- Earthed cylinder, cast into resin round a live 18 mm rod, to keep the field even where the rod passes a tank cover.
- Datum: the sealing face, up positive. The cover's metal lies between -4 and about -16; a resin collar, 48.5 mm across, ends at +38.
- The screen must pass the cover below, and reach into the collar with at least 3 mm of resin above it.
- Three upright earth wires are soldered outside, 120° apart, from -1 to +11; their inner faces lie at 21.05 mm radius.
- A hoop of 2 mm wire is soldered inside each end and covers the cut edge.
- At least 9 mm of resin between rod and hoops.
- Resin shrinks as it cures; no gap may open along the wall.
- Under 0.1 mA; up to 100 °C.
- 10,000 a year.

With almost no current to carry, the wall can be thin: 0.4 mm brass strip, which solders well, perforated flat and then rolled. The hoops hold the butted seam.

An outside diameter of 42 mm leaves 0.05 mm for solder under the earth wires. Inside, 11.6 mm remains to the rod, or about 9.5 mm at the hoops.

The height is 55 mm, from -21 to +34, which passes the cover and ends 4 mm under the collar's face.

A closed wall could part from the shrinking resin. So 24 columns of ten 4.5 mm holes open 53% of it, and the resin joins through them. Rows are 5.3 mm apart, which leaves webs of 0.8 mm. That is twice the strip's thickness, enough to punch cleanly, and thin enough to move with the resin.

The model, in CadQuery:

```python
"""Earth screen. Z = 0 is its lower end, 21 mm below the sealing face; up is positive."""

import cadquery as cq

SCREEN_D = 42
SCREEN_T = 0.4
SCREEN_H = 55
MESH_D, MESH_COLUMNS, MESH_ROWS, MESH_PITCH = 4.5, 24, 10, 5.3  # over half open: its thin webs follow the shrinking resin

screen = (
    cq.Workplane("XY")
    .circle(SCREEN_D / 2)
    .circle(SCREEN_D / 2 - SCREEN_T)
    .extrude(SCREEN_H)
)

# the resin bonds through the holes
column = (
    cq.Workplane("YZ", origin=(SCREEN_D / 2 - MESH_D / 2, 0, SCREEN_H / 2))
    .rarray(1, MESH_PITCH, 1, MESH_ROWS)
    .circle(MESH_D / 2)
    .extrude(MESH_D)
)
for i in range(MESH_COLUMNS):
    angle = (i + 0.5) * 360 / MESH_COLUMNS
    screen = screen.cut(column.rotate((0, 0, 0), (0, 0, 1), angle))

result = screen
```
